Hydraulic shock absorbers stop a camera dolly at the ends of its track. Each needs a bracket that holds it on the end beam.

- Absorber: barrel threaded M25 x 1.5 over its whole 150 mm, held by two lock nuts, 32 mm across flats and 8 mm thick, one on each side of the bracket.
- Its axis is level, runs along the track, and lies 29 mm above the beam's top.
- The beam is painted steel tube with a 3 mm wall; its top is 40 mm deep along the absorber's axis, and flat but for 3 mm radii at the edges. The dolly's bumper comes up to 8 mm over the rail-side edge.
- Push along the axis: up to 2.5 kN.
- The absorber must be adjustable lengthwise and replaceable.
- 40 a year, for outdoor use.

A flat plate standing across the beam is enough, since the two nuts do the clamping and the adjusting. I cut it by laser from 7.94 mm mild steel and weld it on, because a 3 mm tube wall is a poor place for threads.

The foot is the plate's weakest section. 2.5 kN at 29 mm is 73 N m, and a section 50 mm wide and 7.94 mm thick has 525 mm³, so it sees 138 MPa against a yield of 235. The 3 mm tube wall under it is weaker in bending, and must be checked after a full push.

The hole is 25.5 mm, a plain clearance for the barrel. The nut's corners reach 18.5 mm from the axis, which leaves about 10 mm under them for the weld. The plate is 54 mm high, and 20 mm radii take off its upper corners yet keep metal behind the whole nut. It is tumbled before welding and painted with the beam.

The part in FreeCAD (millimetres):

```python
"""Absorber lug, drawn lying flat: its foot y = 0 stands on the beam's top, and z runs along the absorber."""

import FreeCAD as App
import Part
from FreeCAD import Vector

BEAM_H = 60
BEAM_Z = 35
ABSORBER_D = 25
LUG_W, LUG_H, LUG_T = 50, 54, 7.94
BAR_Z = 124

lug = Part.makeBox(LUG_W, LUG_H, LUG_T, Vector(-LUG_W / 2, 0, 0))  # welded onto the end beam
corners = [e for e in lug.Edges
           if abs(e.CenterOfMass.y - LUG_H) < 1e-3 and abs(e.CenterOfMass.z - LUG_T / 2) < 1e-3]
lug = lug.makeFillet(20, corners)
lug = lug.cut(Part.makeCylinder((ABSORBER_D + 0.5) / 2, LUG_T + 2, Vector(0, BAR_Z - BEAM_Z - BEAM_H, -1)))

result = lug
Part.show(result)
```
